A round motor, 7 mm across, lies level in the hollow arm of a toy aircraft and must neither rattle nor turn in its seat. Two saddles hold it from above; this piece fills the gap below and pushes it up into them. Measured from the arm's flat floor, the lowest line of the can is 1.0 mm up. The floor is 4.9 mm wide, and two ribs across it stand 6.5 mm apart. Without its current limit, a stalled motor would try to turn its can with 2.3 mN m. The can gets warm, and its height varies a little from one moulding to the next. Plan for 400,000 pieces a year, laid in by hand or by a simple picker.

Foam takes up the variation in height that a rigid rib would turn into a rattle or a bent shell. A plain block is enough, die cut from sheet.

It measures 6.2 x 4.4 mm, so it drops between the ribs and stays there without glue. At 1.5 mm thick it is squeezed by a third under the can, and I estimate a push of about 2 N, still to be tested. That takes a firm foam: the round can touches a strip only 3.6 mm wide and 6.2 mm long, so 2 N means about 90 kPa at a mean squeeze of 22%. Soft packing foam gives a few kPa and would let the can turn. Order a firm microcellular polyurethane, which also keeps its spring beside a warm can better than EVA or polyethylene foam does.

Holding the can still takes 2.3 / 3.5 = 0.66 N of friction at its surface. The 2 N acts on both the foam and the saddles, so their friction coefficients need to add up to only 0.33. The corners are rounded to 1 mm.

The part in build123d (millimetres):

```python
"""Motor pad."""

from build123d import *

MOTOR_PAD = (6.2, 4.4, 1.5)  # squeezed by a third, it presses the can up into the upper shell's saddles with about 2 N
PAD_CORNER = 1


def pad(width, length, thick):
    with BuildPart() as foam:
        with BuildSketch():
            RectangleRounded(width, length, PAD_CORNER)
        extrude(amount=thick)
    return foam.part


result = pad(*MOTOR_PAD)
```
